This pinion takes a servo motor's torque, 8 N m at its peak and up to 4,000 rpm, to a gear of 39 teeth, module 2, whose axis lies 56 mm from the motor's. Counted from the motor's face, the shaft has its shoulder at 4 mm and its end at 32 mm, is 14 mm thick, and has a 5 mm key and an M5 thread in its end; the mating teeth lie from 48 to 62 mm, and on the way there, from 22 to 36 mm, another gear of 82 mm outside diameter turns about the same axis as the mate. It runs in oil, and 300 are needed a year.

The centre distance leaves 17 teeth, which is also about the fewest that can be cut at 20° without undercut. The teeth begin 16 mm past the shaft's end, so the pinion needs a stem. The other gear's tips come within 15 mm of the motor's axis; a stem of 27 mm diameter clears them by 1.5 mm. It is also thinner than the 29 mm root circle, so the hob runs out freely.

The bore is 14 mm for the shaft, then opens to 20 mm from 33 mm on. The end screw and its washer go in through the teeth and press on that step, 1 mm beyond the shaft's end, so they clamp the pinion against the shoulder.

At the peak the teeth carry 8/0.017 = 470 N over 14 mm of width, about 55 MPa in bending. Wear at speed matters more, so it is 16MnCr5, turned, broached, hobbed and case-hardened, with superfinished flanks.

CAD program (FreeCAD, mm):

```python
"""J5 pinion."""

import math
import FreeCAD as App
import Part
from FreeCAD import Vector

LEAD_IN = 0.5


def polar(radius, degrees, z):
    return Vector(radius * math.cos(math.radians(degrees)), radius * math.sin(math.radians(degrees)), z)


# wrist servo shaft
SHAFT, SHAFT_LONG, KEY = 14, 32, 5
SHAFT_SHOULDER = 4
KEY_PROUD = {4: 1.5, 5: 2, 6: 2.5, 8: 3, 10: 3}  # DIN 6885
BACKLASH = 0.12
MODULE = 2
STACK_PINION_TEETH = 17
GEAR_WIDE, STEM_D, STEM_BORE = 14, 27, 20
J5_GEAR_AT = -7
MOTOR_PLATE_BACK = -55


def turned(profile):
    """Revolves a closed profile of (diameter, station)."""
    # Drawn on -x, where the seam falls in a tooth gap
    points = [Vector(-d / 2, 0, z) for d, z in profile]
    face = Part.Face(Part.makePolygon(points + points[:1]))
    return face.revolve(Vector(0, 0, 0), Vector(0, 0, 1), 360)


def steps(start, *lengths, lead=-LEAD_IN):
    """A stepped diameter from (diameter, end station) pairs, chamfered at both ends; a bore takes a positive lead."""
    points = []
    for d, end in lengths:
        points += [(d, start), (d, end)]
        start = end
    (d0, z0), (d1, z1) = points[0], points[-1]
    first = [(d0 + 2 * lead, z0), (d0, z0 + abs(lead))]
    last = [(d1, z1 - abs(lead)), (d1 + 2 * lead, z1)]
    return first + points[1:-1] + last


def bores(start, *lengths):
    return steps(start, *lengths, lead=LEAD_IN)


def keyway_top(shaft, key):
    return shaft / 2 + KEY_PROUD[key] + 0.3


def keyway(shaft, key, start, end):
    return Part.makeBox(keyway_top(shaft, key), key, end - start, Vector(0, -key / 2, start))


def tooth_angle(module, teeth, radius, backlash=BACKLASH):
    """Half the angle that an involute tooth of 20 degrees takes up at a radius."""
    pitch = module * teeth / 2
    roll = [math.acos(min(1, pitch * math.cos(math.radians(20)) / r)) for r in (pitch, radius)]
    return math.degrees((math.pi * module / 2 - backlash) / (2 * pitch) + math.tan(roll[0]) - roll[0] - math.tan(roll[1]) + roll[1])


def tooth_gaps(module, teeth, start, end):
    """The gaps to cut into a turned blank; a tooth stands on +x."""
    pitch = module * teeth / 2
    root, tip = pitch - 1.25 * module, pitch + 1.1 * module
    foot = max(root + 0.1, pitch * math.cos(math.radians(20)))
    left, right = ([polar(r, side * (180 / teeth - tooth_angle(module, teeth, r)), start) for r in (root, foot, pitch, tip)] for side in (1, -1))
    edges = Part.makePolygon([left[1], left[0], right[0], right[1]]).Edges
    edges.append(Part.Arc(right[1], right[2], right[3]).toShape())
    edges += Part.makePolygon([right[3], Vector(tip + 1, 0, start), left[3]]).Edges
    edges.append(Part.Arc(left[3], left[2], left[1]).toShape())
    cutter = Part.Face(Part.Wire(edges)).extrude(Vector(0, 0, end - start))
    return [cutter.rotated(Vector(0, 0, 0), Vector(0, 0, 1), (180 + 360 * i) / teeth) for i in range(teeth)]


def tip_d(teeth, module=MODULE):
    return module * (teeth + 2)


PINION_FLOOR = SHAFT_LONG + 1

# The pinion reaches from the wrist motor's face to its gear in the stack
start = J5_GEAR_AT - MOTOR_PLATE_BACK
end = start + GEAR_WIDE
outside = steps(SHAFT_SHOULDER, (STEM_D, start), (tip_d(STACK_PINION_TEETH), end))
inside = bores(SHAFT_SHOULDER, (SHAFT, PINION_FLOOR), (STEM_BORE, end))

gear = turned(outside + inside[::-1])
gear = gear.cut(tooth_gaps(MODULE, STACK_PINION_TEETH, start, end))
result = gear.cut(keyway(SHAFT, KEY, SHAFT_SHOULDER, PINION_FLOOR))
Part.show(result)
```
